When a drone's arms are folded for the road, each rear motor pod comes to rest sideways against a front arm's tube. Something on the pod has to snap onto that tube and hold the two together with about 25 N, and let go to a firm pull by hand.

The datum is the pod's flat underside and its upright axis. The pod is 92 mm across. Folded, the tube is 35 mm in diameter, and its axis passes 63.5 mm from the pod's axis and 23 mm above the underside. Two M3 threads in the underside are 38 mm from the pod's axis toward the tube, 14 mm apart. A flange of 17 mm radius round the pod's axis is taken.

It is used daily, outdoors and in spray. 800 a year.

A leaf spring does this in one piece, with no pivot to clog. It is laser-cut from 0.8 mm hard 301 strip, 24 mm wide, and bent twice.

The flat part is screwed under the pod and starts 26 mm from its axis, clear of the flange. Beyond the pod's edge the leaf rises at 40° past the tube and then drops at 45° as a lead-in. The crest stands 11 mm above the underside and the tube's lowest line 5.5 mm, so the crest must spring 5.5 mm to let the tube by.

From the screw heads to the crest there are about 37 mm of free leaf. That bends with 1.5 x 190,000 x 0.8 x 5.5 / 37² = 920 MPa, which is why the strip has to be spring-hard. With friction I expect the 25 N that is asked; a pull test should confirm it.

Both bends have a 4 mm inside radius, five times the thickness.

The model, in CadQuery:

```python
"""Arm catch. A leaf under each rear pod. Its crest springs 5.5 mm under the folded front tube, and holds both arms with about 25 N."""

import math

import cadquery as cq

CLEAR = {3: 3.4, 4: 4.5, 5: 5.5}

CATCH_T, CATCH_WIDE, CATCH_FROM, CATCH_KNEE, CATCH_BEND, CATCH_SCREWS = 0.8, 24, 26, 63, 4, [(-7, 38), (7, 38)]
CATCH_LEGS = [(40, 19.5), (-45, 7)]  # slope and length of the ramp and of the lead-in

corners = [(CATCH_FROM, -CATCH_T / 2), (CATCH_KNEE, -CATCH_T / 2)]
for slope, length in CATCH_LEGS:
    y, z = corners[-1]
    a = math.radians(slope)
    corners.append((y + length * math.cos(a), z + length * math.sin(a)))

# both faces of the leaf, mitred at the bends
slopes = [0] + [slope for slope, _ in CATCH_LEGS]
top, bottom = [], []
for (y, z), before, after in zip(corners, slopes[:1] + slopes, slopes + slopes[-1:]):
    middle = math.radians((before + after) / 2)
    reach = CATCH_T / 2 / math.cos(math.radians((after - before) / 2))
    dy, dz = -reach * math.sin(middle), reach * math.cos(middle)
    top.append((y + dy, z + dz))
    bottom.append((y - dy, z - dz))

catch = cq.Workplane("YZ").polyline(bottom + top[::-1]).close().extrude(CATCH_WIDE / 2, both=True)

# the knee bends up and the crest bends down
for inside, outside in [(top[1], bottom[1]), (bottom[2], top[2])]:
    catch = catch.edges(cq.selectors.NearestToPointSelector((0, *inside))).fillet(CATCH_BEND)
    catch = catch.edges(cq.selectors.NearestToPointSelector((0, *outside))).fillet(CATCH_BEND + CATCH_T)

screws = cq.Workplane("XY").pushPoints(CATCH_SCREWS).circle(CLEAR[3] / 2).extrude(-CATCH_T)

result = catch.cut(screws)
```
